Design the casing that collects the flow from a coolant pump's impeller and sends it up a riser. Datum: the joint face, z = 0, on the vertical shaft axis; the motor is above.

- Impeller: 112 mm across, 3,450 rpm, clockwise from above. Its open vane tips run at z = -36.5 and need a flat face 0.5 mm below them.
- Cover above: a spigot of 121.95 mm reaches to z = -16. Its 180 mm flange has four ears of 9.5 mm radius, at 45 degrees to x, for M8 bolts on a 185 mm circle, reaching 14 mm below the joint.
- Riser: vertical, G1 1/2 male, at x = -130, entering from z = +17.
- Coolant enters from below, at z = -75.

Flow is 250 l/min with 3 mm chips; pressure reaches 2.8 bar. The casing hangs submerged in water-based coolant and must pass a 265 x 204 mm opening. We need 3,000 a year.

The casing must turn speed into pressure, pass chips and seal well enough for a joint that lies in the tank.

**Material and process.** Grey iron, sand cast with a core for the spiral, then turned, drilled and tapped. Walls are 6 mm or more, for casting; 2.8 bar hardly stresses them.

**Spiral.** A round channel grows from nothing at the cutwater to a 30 mm bore. The cutwater starts at 61 mm radius, 5 mm off the impeller, so 3 mm chips pass. An elbow then turns the flow up into the G1 1/2 socket.

**Inlet.** A 68 mm neck with a 54 mm eye: 250 l/min enters at 1.8 m/s.

**Turned faces.** The 122 mm bore centres the cover, and the wear face lies at z = -37.

**Bolts.** Pressure lifts the cover with 0.28 x π x 61² = 3.3 kN, or 0.8 kN a bolt. Threads are 16 mm deep, with metal left below them inside the channel.

**Size.** The outside is about 262 x 199 mm, so it passes the opening.

The model, in build123d:

```python
"""Volute. z = 0 is the joint face; only INLET_Z and JOINT_Z count from the underside of the tank plate, 210 mm above it."""

import math
from build123d import *

INLET_Z = -285
JOINT_Z = -210
DIAGONAL = 45  # bolts and lugs lie on the diagonals
RIM_BEVEL = 1  # breaks the edge where a turned face runs out on a cast rim
TAP_DRILL, TAP_ROOM = {4: 3.3, 5: 4.2, 6: 5, 8: 6.8}, 2.5
VOLUTE_TAP = (8, 16)
FOOT_D = 180
FOOT_PCD = 185
LUG_R = 9.5
SPIGOT_D = 122
SPIRAL_Z, SPIRAL_R, SPIRAL_STEP, CHANNEL_R, WALL = -31, 78.5, 3.5, 21, 6
NECK_D, NECK_Z, LUG_DROP, JOINT_R = 68, INLET_Z - JOINT_Z, 3, 95.5
OUTLET_X, OUTLET_Z, SOCKET_D, SOCKET_Z = -130, 17, 63, -24
OUTLET_D = 47.8
OUTLET_CORE = 45
OUTLET_THREAD = 22
OUTLET_DEPTH = 30
EYE_D, WEAR_D, WEAR_Z = 54, 116, -37
PASSAGE_R, PASSAGE_STEP, SLIT_H, TONGUE_L = CHANNEL_R - WALL, 10, 14, 16
THROAT_R, OUTLET_REACH = SPIRAL_R + SPIRAL_STEP, -OUTLET_X - SPIRAL_STEP
BRANCH_ANGLE = math.degrees(math.acos(THROAT_R / OUTLET_REACH))
THROAT = Pos(-SPIRAL_STEP, 0, SPIRAL_Z) * Rot(0, 0, BRANCH_ANGLE - 180)
UP = (Align.CENTER, Align.CENTER, Align.MIN)
DOWN = (Align.CENTER, Align.CENTER, Align.MAX)


def four(radius, z, start=DIAGONAL):
    return [Rot(0, 0, start + 90 * i) * Pos(radius, 0, z) for i in range(4)]


def turned(*points, arc=360):
    """A body of revolution through (r, z) or (r, z, corner radius)."""
    with BuildPart() as body:
        with BuildSketch(Plane.XZ) as section:
            with BuildLine():
                Polyline(*[p[:2] for p in points], close=True)
            make_face()
            for r, z, radius in (p for p in points if len(p) == 3):
                fillet(section.vertices().sort_by_distance((r, z, 0))[0], radius)
        revolve(axis=Axis.Z, revolution_arc=arc)
    return body.part


def tapped(d, depth):
    """A blind tapped hole below z = 0, drilled a little deeper than its thread."""
    r, floor = TAP_DRILL[d] / 2, -depth - TAP_ROOM
    return turned((0, 0), (d / 2, 0), (d / 2, -depth), (r, -depth), (r, floor), (0, floor - 0.6 * r))


def branch(radius):
    """It leaves the spiral on a tangent, at the throat, for the outlet."""
    with BuildPart() as body:
        with Locations(Pos(OUTLET_X, 0, SPIRAL_Z) * Rot(0, 0, BRANCH_ANGLE) * Rot(90, 0, 0)):
            Cylinder(radius, math.sqrt(OUTLET_REACH**2 - THROAT_R**2), align=UP)
            Sphere(radius, arc_size2=0, align=DOWN)
    return body.part


def volute_outside(stock=0):
    floor, small, bevel = SPIRAL_Z - CHANNEL_R, SPIRAL_R - SPIRAL_STEP, RIM_BEVEL + stock
    with BuildPart() as body:
        for centre, r, arc in ((SPIRAL_STEP, small, 185 + BRANCH_ANGLE), (-SPIRAL_STEP, THROAT_R, BRANCH_ANGLE - 180)):
            with BuildSketch(Plane.XZ):
                with Locations((centre, SPIRAL_Z)):
                    SlotCenterToCenter(2 * r, 2 * CHANNEL_R)
                split(bisect_by=Plane.YZ.offset(centre))
            revolve(axis=Axis((centre, 0, 0), (0, 0, arc)), revolution_arc=abs(arc))
        with Locations((0, 0, SPIRAL_Z)):
            Cylinder(small - 3 * SPIRAL_STEP, 2 * CHANNEL_R)
        add(branch(CHANNEL_R))
        add(turned((0, stock), (FOOT_D / 2 - bevel, stock), (FOOT_D / 2, -RIM_BEVEL), (FOOT_D / 2 + 0.7, SPIRAL_Z), (0, SPIRAL_Z)))
        add(turned((0, NECK_Z), (NECK_D / 2, NECK_Z, 1.5), (NECK_D / 2 + 0.5, floor, 3), (NECK_D / 2 + 5, floor), (0, SPIRAL_Z)))
        with Locations(four(FOOT_PCD / 2, 0)):
            add(turned((0, stock), (LUG_R - 0.7 - bevel, stock), (LUG_R - 0.7, -RIM_BEVEL), (LUG_R, SPIRAL_Z), (LUG_R - 1, SPIRAL_Z - 8, 7), (0, SPIRAL_Z - 9)))
        # The joint face ends 3 mm past the bolts' centres and carries the inner part of the cover's ears; beyond it the lugs' tips stand back
        add(turned((JOINT_R, stock), (JOINT_R + 0.2, -LUG_DROP), (JOINT_R + LUG_R, -LUG_DROP), (JOINT_R + LUG_R, stock)), mode=Mode.SUBTRACT)
        with Locations((OUTLET_X, 0)):
            add(turned((0, OUTLET_Z + stock), (SOCKET_D / 2, OUTLET_Z + stock), (SOCKET_D / 2 + 0.7, SOCKET_Z, 7), (CHANNEL_R - 2, SPIRAL_Z + 0.5), (0, SPIRAL_Z + 0.5)))
    return body.part


def spiral_passage():
    """A round channel on a two-centre spiral: it opens from nothing at the cutwater to the branch's bore at the throat"""
    with BuildPart() as passage:
        with BuildSketch():  # the slit from impeller to channel ends at the cutwater's nose
            with Locations((PASSAGE_STEP, 0)):
                Circle(THROAT_R - PASSAGE_STEP)
            split(bisect_by=Plane.ZX)
            with Locations((THROAT_R - PASSAGE_R - 4, 0)):
                Ellipse(7, TONGUE_L, mode=Mode.SUBTRACT)
        extrude(amount=SLIT_H / 2, both=True)
        for side, start in ((1, THROAT_R), (-1, THROAT_R - 4 * PASSAGE_STEP)):
            with BuildSketch(Plane.XZ):
                with Locations((start, 0)):
                    Circle(PASSAGE_R)
            revolve(axis=Axis((side * PASSAGE_STEP, 0, 0), (0, 0, side)), revolution_arc=180)
    return THROAT * passage.part


def volute_inside(stock=0):
    floor, step, top = SPIRAL_Z - PASSAGE_R - 1, OUTLET_Z - OUTLET_DEPTH, OUTLET_Z + stock
    mouth, bore, wear = SPIGOT_D / 2 - stock, OUTLET_CORE / 2 - 2.5, WEAR_Z + stock
    with BuildPart() as room:
        add([spiral_passage(), branch(PASSAGE_R)])
        with Locations(four(FOOT_PCD / 2, 0)):  # metal under the bolt holes
            add(turned((0, 0), (LUG_R, 0), (LUG_R, -VOLUTE_TAP[1] - 8.5, 7), (0, -VOLUTE_TAP[1] - 8.5)), mode=Mode.SUBTRACT)
        add(turned((0, floor), (WEAR_D / 2 + 2, floor), (WEAR_D / 2 - stock / 5, wear), (0, wear)), mode=Mode.SUBTRACT)
        add(turned((0, floor), (SPIGOT_D / 2 + 2, floor), (SPIGOT_D / 2 + 2, wear), (0, wear), arc=30), rotation=(0, 0, BRANCH_ANGLE + 150), mode=Mode.SUBTRACT)  # the cutwater's foot
        add(turned((0, NECK_Z), (EYE_D / 2, NECK_Z), (EYE_D / 2, wear), (mouth, wear), (mouth, stock), (0, stock)))
        with Locations((OUTLET_X, 0)):
            add(turned((0, top), (bore, top), (bore, step), (PASSAGE_R - 1.5, SPIRAL_Z + 1), (0, SPIRAL_Z + 1)))
    return room.part


with BuildPart() as volute:
    add(volute_outside())
    add(volute_inside(), mode=Mode.SUBTRACT)
    with Locations((OUTLET_X, 0, OUTLET_Z)):
        CounterBoreHole(OUTLET_CORE / 2, OUTLET_D / 2, OUTLET_THREAD, OUTLET_DEPTH)
    chamfer(volute.faces().sort_by(Axis.Z)[-1].edges(), RIM_BEVEL)
    with Locations(four(FOOT_PCD / 2, 0)):
        add(tapped(*VOLUTE_TAP), mode=Mode.SUBTRACT)

result = volute.part
```
